A small quadcopter needs one part that ties its motors, battery, boards and cameras together. Positions are in mm from its centre, x to the left, y to the tail.

- Motors at (±91, ±66): three M1.6 screws on a 13 mm circle, one pointing outward at 30° to x. Motor above and leg below centre in a 6.5 mm hole; the leg's key needs a 2.4 mm slot reaching 4.5 mm inward.
- M2 holes: battery holder (±24, ±19.3); speed controller (±15.25, ±15.25); computer (±15.25, −30.5) and (±15.25, 32); plug holder (25.5, −30); camera carriers (±21.8, ±54), with 2 mm pegs at y ±50; antenna arch (±29.3, 1.5), with pegs 4.6 mm either side and screw heads sunk below.
- Cameras need |x| < 19 open beyond |y| = 45.
- Loads: 1.85 N up at each motor; in a landing 16 N up and 8 N sideways on one foot, 8 mm inward of a motor and 30 mm down.
- Lightness matters. 500 a year.

Landing on one foot sets the section. I mill the plate from 3 mm aluminium 7075-T6 sheet and anodise it. Glass laminate of equal stiffness would be 4.6 mm thick and no lighter.

The arms are 7.3 mm wide. At their root the landing gives (16 × 61 + 8 × 31.5) / 11 = 112 MPa. The bars joining left and right arms see about 160 MPa if one takes it all; the metal yields near 480. That margin pays for four pockets, 2 mm deep, and a large central window, into which four tabs reach to carry the speed controller.

Prongs 5.2 mm wide hold the camera carriers and leave 38.6 mm open between them. Recesses 1.5 mm deep take the arch's screw heads. Pockets, recesses and the lead-ins of the motor holes all open on the underside, so one set-up cuts everything.

The model, in FreeCAD:

```python
"""Frame plate."""

from math import cos, radians, sin, tan
import FreeCAD as App
import Part
from FreeCAD import Vector

MOTOR_X, MOTOR_Y = 91, 66
PLATE_T = 3
ARM_W, ARM_ANGLE = 7.3, 27.3
ROTORS = {
    "front left": (1, -1, 48, (-3, 3), -1),
    "rear left": (1, 1, -48, (-1.5, 1), 1),
    "rear right": (-1, 1, 55, (-11, -6), -1),
    "front right": (-1, -1, -46, (-4, -3), 1),
}
PAD_R, MOTOR_PCD = 2.4, 13
RAIL_X, BULGE_X, WINDOW_X = 30, 32.5, 19.3
PRONG_X, PRONG_Y, NOTCH_Y = 24.5, 60, 45
PRONG_HOLE = (21.8, 54)
CRADLE_HOLE = (24, 19.3)
SPARE_HOLE = (25.5, 30)
ESC_HOLE = 30.5 / 2  # the 30.5 mm square of flight stacks
STACK_X, STACK_YS = 15.25, (-30.5, 32)
CLEAR_M2, CLEAR_M16, LEAD_IN = 2.2, 1.8, 0.3
SPIGOT_D, KEY_W, KEY_REACH = 6.5, 2.4, 4.5  # the keyhole that centres a motor and its leg, and clocks the leg
PRONG_PEG_Y = 50
HEAD_SINK = 1.5
SINK_D = 4.2
POCKET_DEPTH, POCKET_R = 2, 2.2  # in the underside, to save weight
POCKETS = [(0, s * 39.5, 46, 7.5) for s in (1, -1)] + [(s * 23.5, 0, 5, 31) for s in (1, -1)]  # x, y, width, length
ARCH_Y = 1.5
FOOT_X = 29.3
PEG_Y = 4.6


def polar(r, angle):
    return r * cos(radians(angle)), r * sin(radians(angle))


def four(x, y):
    return [(x, -y), (x, y), (-x, y), (-x, -y)]


def both_sides(half):
    """Corners on the +x side, followed by their mirror images."""
    return half + [(-c[0], *c[1:]) for c in reversed(half)]


def outline(corners):
    """A flat face through corners (x, y, radius)."""
    points = [Vector(x, y, 0) for x, y, _ in corners]
    arcs = []
    for i, (_, _, radius) in enumerate(corners):
        corner = points[i]
        back = (points[i - 1] - corner).normalize()
        ahead = (points[(i + 1) % len(points)] - corner).normalize()
        half = back.getAngle(ahead) / 2
        start = corner + back * (radius / tan(half))
        end = corner + ahead * (radius / tan(half))
        middle = corner + (back + ahead).normalize() * (radius / sin(half) - radius)
        arcs.append((start, middle, end))
    edges = []
    for arc, following in zip(arcs, arcs[1:] + arcs[:1]):
        edges.append(Part.Arc(*arc).toShape())
        edges.append(Part.LineSegment(arc[2], following[0]).toShape())
    return Part.Face(Part.Wire(edges))


def arm_y(x, edge=0):
    """Where a rear arm's centre line (0), front edge (-1) or rear edge (1) crosses x."""
    return MOTOR_Y - (MOTOR_X - x) * tan(radians(ARM_ANGLE)) + edge * ARM_W / 2 / cos(radians(ARM_ANGLE))


def frame_corners():
    reach = MOTOR_PCD / 2 + 2 * PAD_R
    pad_x, pad_y = polar(reach, 30)
    quarter = [
        (BULGE_X, 8, 10), (RAIL_X, 14, 10), (RAIL_X, arm_y(RAIL_X, -1), 14),
        (82.5, arm_y(82.5, -1), 4), (MOTOR_X + 1.3, MOTOR_Y - reach + 2.2, PAD_R),
        (MOTOR_X + pad_x, MOTOR_Y + pad_y, PAD_R), (MOTOR_X - pad_x + 2.4, MOTOR_Y + pad_y, PAD_R),
        (82, arm_y(82, 1), 2), (27.3, arm_y(27.3, 1), 7), (PRONG_X, PRONG_Y, 1.5),
        (WINDOW_X, PRONG_Y, 1), (WINDOW_X, NOTCH_Y, 2.5),
    ]
    return both_sides([(x, -y, r) for x, y, r in reversed(quarter)] + quarter)


def window_corners():
    # The speed controller stands on four tabs
    tab, low, high = ESC_HOLE - 2.8, ESC_HOLE - 3, ESC_HOLE + 3
    quarter = [(WINDOW_X, low, 1.5), (tab, low, 2.8), (tab, high, 2.8), (WINDOW_X, high, 1.5), (WINDOW_X, 25, 2), (12, 27.2, 3), (10, 32, 2)]
    return both_sides([(x, -y, r) for x, y, r in reversed(quarter)] + quarter)


def motor_place(side, end):
    """At a motor's axis, with x through the outermost of its three screws."""
    return App.Placement(Vector(side * MOTOR_X, end * MOTOR_Y, 0), App.Rotation(Vector(0, 0, 1), end * (90 - side * 60)))


MOTOR_SCREWS = [polar(MOTOR_PCD / 2, 120 * k) for k in range(3)]
MOTOR_HOLES = [tuple(motor_place(s, e).multVec(Vector(x, y, 0)))[:2] for s, e, *_ in ROTORS.values() for x, y in MOTOR_SCREWS]
STACK_HOLES = [(s * STACK_X, y) for y in STACK_YS for s in (1, -1)]
FOOT_HOLES = [(s * FOOT_X, ARCH_Y) for s in (1, -1)]
FRAME_HOLES = {
    CLEAR_M16: MOTOR_HOLES,
    CLEAR_M2: [*STACK_HOLES, *four(ESC_HOLE, ESC_HOLE), *four(*CRADLE_HOLE), *four(*SPARE_HOLE), *four(*PRONG_HOLE),
               *four(PRONG_HOLE[0], PRONG_PEG_Y), *[(x, y + k * PEG_Y) for x, y in FOOT_HOLES for k in (-1, 0, 1)]],
    SPIGOT_D: four(MOTOR_X, MOTOR_Y),
}


def key_face():
    """The slot for the key of a leg: from the motor's axis along the arm."""
    r = KEY_W / 2
    far = r - KEY_REACH
    return Part.Face(Part.Wire([
        Part.LineSegment(Vector(far, -r, 0), Vector(0, -r, 0)).toShape(),
        Part.Arc(Vector(0, -r, 0), Vector(r, 0, 0), Vector(0, r, 0)).toShape(),
        Part.LineSegment(Vector(0, r, 0), Vector(far, r, 0)).toShape(),
        Part.Arc(Vector(far, r, 0), Vector(far - r, 0, 0), Vector(far, -r, 0)).toShape(),
    ]))


up = Vector(0, 0, 1)
plate = outline(frame_corners()).extrude(up * PLATE_T)
plate = plate.cut(outline(window_corners()).extrude(up * PLATE_T))
plate = plate.cut([Part.makeCylinder(d / 2, PLATE_T, Vector(x, y, 0)) for d, places in FRAME_HOLES.items() for x, y in places])

# the legs and their screws come from below
plate = plate.cut([Part.makeCone(d / 2 + LEAD_IN, d / 2, LEAD_IN, Vector(x, y, 0))
                   for d in (CLEAR_M16, SPIGOT_D) for x, y in FRAME_HOLES[d]])
plate = plate.cut([key_face().transformed(motor_place(side, end).toMatrix()).extrude(up * PLATE_T)
                   for side, end, *_ in ROTORS.values()])

pockets = []
for x, y, width, length in POCKETS:
    corners = [(x + i, y + j, POCKET_R) for i, j in four(width / 2, length / 2)]
    pockets.append(outline(corners).extrude(up * POCKET_DEPTH))
plate = plate.cut(pockets)

# the heads of the arch's screws lie sunk, away from the cells
plate = plate.cut([Part.makeCylinder(SINK_D / 2, HEAD_SINK, Vector(x, y, 0)) for x, y in FOOT_HOLES])

result = plate.removeSplitter()
Part.show(result)
```
